Purpose: the middle length of a drone's tail fin, which joins a root below to a cap above and hinges the rudder. 120 a year, the same piece for left and right.

Heights are from the boom's axis, along the fin; "aft" is from the boom's end.
- The root ends at 86 mm. The fin runs there from 36 to 265 mm aft. Its hollow spigot reaches up to 108 mm, and takes countersunk 2.5 mm screws at 98 mm height, 76 and 156 aft, from the outboard side.
- The cap starts at 268 mm, where the fin runs from 138 to 315 mm aft. Its spigot reaches down 15 mm.
- Where they leave the root and the cap, both spigots lie 1.75 mm inside the fin's outline. They end 13 mm ahead of the hinge line.
- The elevator servo's 3 mm lead runs up inside the starboard fin.
- Section: symmetrical, 11.5% thick and 0.8 mm more, as the trailing edge is 1.6 mm blunt.
- The hinge line passes 18 mm height at 178 aft, and leans back 19.3 degrees. The pin is 3 mm. The rudder's nose radius falls from 7.7 to 5.7 mm, and it swings 25 degrees each way.
- Loads: 60 N of side force, and 150 N from the tailplane on top. The fin leans inboard by 13 degrees.

The side force and the leaning tailplane load bend the fin with about 16 N m at the root's spigot. A 1.6 mm shell there has some 4,200 mm³ of section, so the stress is near 4 MPa, and sintered PA12 is ample. The process also gives cove, hinge lugs and skin in one piece without a tool.

The shell is open at both ends, so the spigots glue or screw straight inside it. They have 0.15 mm of room at the sides and the nose, and 1 mm behind, where the fin's room ends 12 mm ahead of the hinge line and they end at 13. Sintered parts scatter by some 0.3% either way, so the root's spigot, 150 mm long, and the room for it can differ by 0.9 mm. A room that ended with the spigots would leave only 0.15 mm for that, 0.75 mm too little; this one leaves 1.15 mm in all, and the wall behind it keeps over 3 mm. Behind, a round cove follows the rudder's tapering nose with a 0.8 mm gap.

Three lugs, 5 mm thick with 3.1 mm holes, stand on the hinge line at 99, 170 and 245 mm height. Three keep the thin pin's free lengths under 80 mm.

The section is symmetrical, and the countersinks are on both faces although only one pair is used. Turned over, the same fin serves the other side.

The part in build123d (millimetres):

```python
"""Fin. X is the height from the boom's axis, Y points aft from the boom's end, and Z goes across the fin."""

import math
from build123d import *

ADD = Mode.ADD
CUT = Mode.SUBTRACT
BOND = 0.15  # gap at the root's seam
THICK, DROOP, EDGE = 0.135, 0.06, 0.8  # default thickness and nose droop in chords, which the fin replaces by FIN_THICK and 0; half the trailing edge
CREST, STRAIGHT = 0.3, 0.6  # thickest place, and where the straight wedge begins, in chords
FIN_THICK = 0.115
FIN_ROWS = [(0, -12, 242), (268, 138, 315)]  # height, leading and trailing edge
FIN_SEAM = 86


def sin(a):
    return math.sin(math.radians(a))


def cos(a):
    return math.cos(math.radians(a))


def tan(a):
    return math.tan(math.radians(a))


def steps(a, b, count):
    return [a + (b - a) * k / (count - 1) for k in range(count)]


def at(point, way=(0, 0, 1), x=None):
    """A place whose Z points along way."""
    return Plane(point, x_dir=x, z_dir=way).location


def spot(place, *point):
    return (place * Pos(*point)).position if point else place.position


DOWN = (0, 0, -1)


def holes(d, places, depth, above=0, mode=CUT):
    """Holes that go down from each place."""
    add([Solid.make_cylinder(d / 2, depth + above, Plane(p * Pos(0, 0, -depth))) for p in places], mode=mode)


def bosses(d, places, depth, above=0):
    holes(d, places, depth, above, ADD)


def box(xs, ys, zs, place=Pos()):
    return Solid.make_box(xs[1] - xs[0], ys[1] - ys[0], zs[1] - zs[0], Plane(place * Pos(xs[0], ys[0], zs[0])))


def block(xs, ys, zs, mode=ADD, place=Pos()):
    add(box(xs, ys, zs, place), mode=mode)


def turned(profile, mode=ADD, place=Pos()):
    """Revolves (radius, z) points about Z."""
    add(Solid.revolve(Face(Wire.make_polygon([(r, 0, z) for r, z in profile])), 360, Axis.Z).moved(place), mode=mode)


def half_thickness(u):
    """The aerofoil's thickness at u chords from the nose, as a share of its greatest: a NACA nose and a straight wedge."""
    if u < CREST:
        return (0.2969 * math.sqrt(max(u, 0)) - 0.126 * u - 0.3516 * u ** 2 + 0.2843 * u ** 3 - 0.1015 * u ** 4) / 0.10003
    run = STRAIGHT - CREST
    bow = 1 / (2 * run * (1 - CREST) - run * run)
    return 1 - bow * (u - CREST) ** 2 if u < STRAIGHT else 2 * bow * run * (1 - u)


def foil_point(chord, u, side, thick=THICK, droop=DROOP, shift=0):
    """(Y, Z) on the upper (1) or lower (-1) face; the trailing edge is the origin."""
    mean = droop * (1 - u - (max(STRAIGHT - u, 0) / STRAIGHT) ** 2)
    return (u + shift * u * (1 - u) ** 2 - 1) * chord, chord * (mean + side * thick / 2 * half_thickness(u)) + side * EDGE * min(u / STRAIGHT, 1)


def foil(chord, wall=0, back=0, count=13, **shape):
    """Points from the upper trailing edge round the nose to the lower; cut off 'back' ahead of the trailing edge, and one wall further in."""
    point = lambda t: foil_point(chord, (1 - back / chord) * (1 - cos(90 * t)), 1 if t > 0 else -1, **shape)
    points = []
    for t in steps(1, -1, 2 * count - 1):
        (y, z), (y0, z0), (y1, z1) = point(t), point(t + 0.001), point(t - 0.001)
        run = math.hypot(y1 - y0, z1 - z0)
        points.append((y - wall * (z1 - z0) / run * (abs(t) < 1), z + wall * (y1 - y0) / run * (t != 0)))
    return points


def half_wedge(back, thick=THICK):
    """Half the thickness of the straight wedge, that far ahead of the trailing edge."""
    return EDGE + back * thick / 2 * half_thickness(STRAIGHT) / (1 - STRAIGHT)


def curve(points):
    return Edge.make_spline([Vector(p) for p in points], parameters=list(range(len(points))))


def arcs(points, every):
    """The curve through the points, as an edge for every so many of them."""
    line, knots = curve(points), [Vector(p) for p in points[::every]]
    return [line.trim(a, b) for a, b in zip(knots, knots[1:])]


def section(points, place, every=None):
    """An aerofoil in the YZ plane of a place, shut at its trailing edge."""
    points = [spot(place, 0, y, z) for y, z in points]
    return Wire([*(arcs(points, every) if every else [curve(points)]), Edge.make_line(points[-1], points[0])])


def mix(a, b, share):
    return a + (b - a) * share


SUNK_HEAD = [(0, 3), (2.6, 3), (2.6, 0.1), (1.4, -1.1), (1.4, -2.6), (0, -2.6)]  # seat of a countersunk 2.5 screw
HINGE_D = 3
FIN_WALL = 1.6
RUDDER_FOOT, RUDDER_SWEEP, RUDDER_GAP = (18, 178), 19.3, 0.8
RUDDER_IN_FIN = at((*RUDDER_FOOT, 0), (cos(RUDDER_SWEEP), sin(RUDDER_SWEEP), 0), (sin(RUDDER_SWEEP), -cos(RUDDER_SWEEP), 0))  # Z up the hinge, X forward
RUDDER_HINGES = (86, 161, 240)
FIN_TOP = FIN_ROWS[1][0]
FIN_SCREWS = [(98, 76), (98, 156)]


def fin_section(h, wall=0, back=0, rows=FIN_ROWS, thick=FIN_THICK):
    k = min(range(len(rows) - 1), key=lambda i: abs(h - rows[i][0]) + abs(h - rows[i + 1][0]) - abs(rows[i][0] - rows[i + 1][0]))
    _, nose, tail = (mix(a, b, (h - rows[k][0]) / (rows[k + 1][0] - rows[k][0])) for a, b in zip(rows[k], rows[k + 1]))
    if wall and not back:  # the room ends ahead of the rudder's cove, and 1 behind the spigots
        back = tail - RUDDER_FOOT[1] - (h - RUDDER_FOOT[0]) * tan(RUDDER_SWEEP) + 12
    return section(foil(tail - nose, wall, back, thick=thick, droop=0), Pos(h, tail, 0), 3)


def fin_body(h0, h1, wall=0):
    return Solid.make_loft([fin_section(h, wall) for h in (h0, h1)], ruled=True)


def rudder_nose(z):
    """The rudder's nose radius, that far up the hinge."""
    h, y = RUDDER_FOOT[0] + z * cos(RUDDER_SWEEP), RUDDER_FOOT[1] + z * sin(RUDDER_SWEEP)
    return half_wedge(mix(FIN_ROWS[0][2], FIN_ROWS[1][2], h / FIN_TOP) - y, FIN_THICK) - 0.3


def rudder_bay():
    with BuildPart() as bay:
        turned([(0, -20), (rudder_nose(-20) + RUDDER_GAP, -20), (rudder_nose(300) + RUDDER_GAP, 300), (0, 300)], place=RUDDER_IN_FIN * Rot(0, 0, 180))
        block((-120, 4), (-20, 20), (-20, 300), place=RUDDER_IN_FIN)
        split(bisect_by=Plane.YZ.offset(RUDDER_FOOT[0] - 1))
    return bay.part


FIN_SCREWS_IN_FIN = [at((h, y, -z), DOWN) for h, y in FIN_SCREWS for top, nose, tail in [[mix(a, b, h / FIN_TOP) for a, b in zip(*FIN_ROWS)]]
                     for z in [foil_point(tail - nose, (y - nose) / (tail - nose), 1, FIN_THICK, 0)[1] - 0.3]]

with BuildPart() as fin:
    add(fin_body(FIN_SEAM + BOND, FIN_TOP))
    add(fin_body(FIN_SEAM - 1, FIN_TOP + 1, FIN_WALL), mode=CUT)
    add(rudder_bay(), mode=CUT)
    for z in RUDDER_HINGES:
        lug = RUDDER_IN_FIN * Pos(0, 0, z)
        bosses(6.4, [lug], 2.5, 2.5)
        block((0, 10), (-1.6, 1.6), (-2.5, 2.5), place=lug)
        holes(HINGE_D + 0.1, [lug], 3, 3)
    for screw in FIN_SCREWS_IN_FIN + [at((p.position.X, p.position.Y, -p.position.Z)) for p in FIN_SCREWS_IN_FIN]:
        turned(SUNK_HEAD, CUT, screw)

result = fin.part
```
